On each wide face of a gripper, the ends of two pivot pins lie in open holes. One cover per face should keep dirt out, and stop a pin from walking out if its set screw loosens.
- The pins are 6 mm thick, 43 mm apart, and end 0.2 mm below the floor of a shallow pocket.
- That pocket is 52.4 x 10.4 mm with round ends, and 2.5 mm deep.
- Two M3 threads in its floor lie 13.2 mm each side of the middle, for countersunk screws 8 mm long.
- Nothing may stand above the face, since brackets and hands pass over it.
- Dry workshop air and dust; damp hands touch it at times.
- 1,600 a year, without press tools.

With no press tool, the outline is laser-cut from sheet. I choose 2.5 mm stainless 304: it fills the pocket exactly, and its cut edge needs no plating against rust.

The strip is 52 x 10 mm with round ends, 0.2 mm clear all round, so it drops in and lifts out. It reaches past both pins and closes their holes.

The screw holes are 3.4 mm, drilled and countersunk at 90 degrees in a jig. The cone opens to 6.72 mm and is 1.66 mm deep, which sinks the head flush and still leaves 0.84 mm of straight hole beneath it. Thinner sheet would bring the cone close to the back. Tumbling rounds the upper edge to about 0.4 mm, so it does not catch a hand or cloth.

CAD program (FreeCAD, mm):

```python
"""Cover strip."""

import FreeCAD as App
import Part
from FreeCAD import Vector

PIVOT_Z = 89
STRIP_L, STRIP_W, STRIP_SCREW_X = 52, 10, 13.2
STRIP_T = 2.5
STRIP_EDGE = 0.4
STRIP_CSK_D = 6.72
STRIP_HOLE = 3.4
STRIP_HOLES = [(x * STRIP_SCREW_X, PIVOT_Z) for x in (-1, 1)]

r = STRIP_W / 2
cx = STRIP_L / 2 - r  # centre of the rounded ends
profile = Part.Wire([
    Part.LineSegment(Vector(-cx, -r, 0), Vector(cx, -r, 0)).toShape(),
    Part.Arc(Vector(cx, -r, 0), Vector(cx + r, 0, 0), Vector(cx, r, 0)).toShape(),
    Part.LineSegment(Vector(cx, r, 0), Vector(-cx, r, 0)).toShape(),
    Part.Arc(Vector(-cx, r, 0), Vector(-cx - r, 0, 0), Vector(-cx, -r, 0)).toShape(),
])
strip = Part.Face(profile).extrude(Vector(0, 0, STRIP_T))

top_edges = [e for e in strip.Edges if e.BoundBox.ZMin > STRIP_T - 0.01]
strip = strip.makeFillet(STRIP_EDGE, top_edges)

# 90 degree countersink: as deep as the radius shrinks
csk_depth = (STRIP_CSK_D - STRIP_HOLE) / 2
for x, _ in STRIP_HOLES:
    strip = strip.cut(Part.makeCylinder(STRIP_HOLE / 2, STRIP_T, Vector(x, 0, 0)))
    strip = strip.cut(Part.makeCone(STRIP_HOLE / 2, STRIP_CSK_D / 2, csk_depth,
                                    Vector(x, 0, STRIP_T - csk_depth)))

result = strip
Part.show(result)
```
